Behind a robot's elbow three motors end in plugs and cable looms, which need a lid that keeps out hose water and comes off for service. The housing's flat rear face has an opening 182 mm wide and 172 high. With y to the left and z up from the elbow's axis, the opening runs from y = −64 to 118 and z = 50 to 222. Six M5 threads surround it, at (−70, 100), (−64, 218), (30, 228), (122, 218), (126, 100) and (30, 43). A gasket 1 mm thick, to be pressed to 0.8, lies between. Looms and plugs stand up to 30 mm out of the face near the middle. The cover carries no load but knocks; 1,500 a year.

The looms need depth only in the middle, so the cover is a shallow dome: 209 × 199 mm at the rim, 48 mm deep, sloping inward all the way. That shape leaves a metal mould without cores, so I gravity die-cast it in A356. A 5 mm wall leaves 43 mm of room inside, against the 30 mm needed.

The rim is faced flat after casting, as it must press a thin gasket evenly. Round bosses, 25 mm across, stand inside at the six screws and carry their pull straight to the rim. The heads sit in 22 mm pockets, on 10 mm of metal. The pockets open toward the edge. No two neighbouring screws are more than 119 mm apart.

The model, in CadQuery:

```python
"""Rear cover."""

import math
import cadquery as cq

STOCK = 3
CLEARANCE = {3: 3.4, 4: 4.5, 5: 5.5, 6: 6.6, 8: 9, 10: 11, 12: 13.5, 16: 18.5}


def polar(radius, angle, centre=(0, 0)):
    return (centre[0] + radius * math.cos(math.radians(angle)), centre[1] + radius * math.sin(math.radians(angle)))


def across(level):
    return cq.Workplane("YZ", origin=(level, 0, 0))


def boss(start, end, spots, diameter, draft=2):
    """Round cast bosses; diameter holds at their end."""
    height = end - start
    cone = cq.Solid.makeCone(diameter / 2 + height * math.tan(math.radians(draft)), diameter / 2, height)
    return across(start).pushPoints(spots).eachpoint(lambda loc: cone.moved(loc), True)


def scallops(spots, shift, headings):
    """The centres of a cover's screw pockets, which open toward its edge."""
    return [polar(shift, heading, spot) for spot, heading in zip(spots, headings)]


ELBOW_BACK = -118
REAR_SCREWS = [(-70, 100), (-64, 218), (30, 228), (122, 218), (126, 100), (30, 43)]
REAR_EDGE = (-76, 133, 36, 235, 20)


def rear_cover_shape(wall=0):
    rows = [
        (ELBOW_BACK + STOCK + bool(wall), *REAR_EDGE),
        (ELBOW_BACK - 12 + wall / 2, -75, 132, 37, 234, 20),
        (ELBOW_BACK - 34 + wall, -50, 116, 44, 222, 18),
        (ELBOW_BACK - 48 + wall, -26, 96, 66, 200, 16),
    ]
    sections = [
        cq.Sketch()
        .rect(y1 - y0 - 2 * wall, z1 - z0 - 2 * wall)
        .vertices()
        .fillet(r + 3 * wall)
        .reset()
        .moved(cq.Location(((y0 + y1) / 2, (z0 + z1) / 2, x)))
        for x, y0, y1, z0, z1, r in rows
    ]
    return cq.Workplane("YZ").placeSketch(*sections).loft(ruled=True)


def rear_cover_room():
    return rear_cover_shape(5).cut(boss(ELBOW_BACK - 50, ELBOW_BACK + 6, REAR_SCREWS, 25))


rim = across(ELBOW_BACK).center(29, 135).rect(242, 230).extrude(50)
screw_holes = across(ELBOW_BACK).pushPoints(REAR_SCREWS).circle(CLEARANCE[5] / 2).extrude(-12)
pockets = (
    across(ELBOW_BACK - 10)
    .pushPoints(scallops(REAR_SCREWS, 3, (180, 135, 90, 45, 0, 270)))
    .circle(22 / 2)
    .extrude(-40)
)

result = (
    rear_cover_shape()
    .cut(rear_cover_room(), clean=False)
    .cut(rim)
    .cut(screw_holes)
    .cut(pockets)
)
```
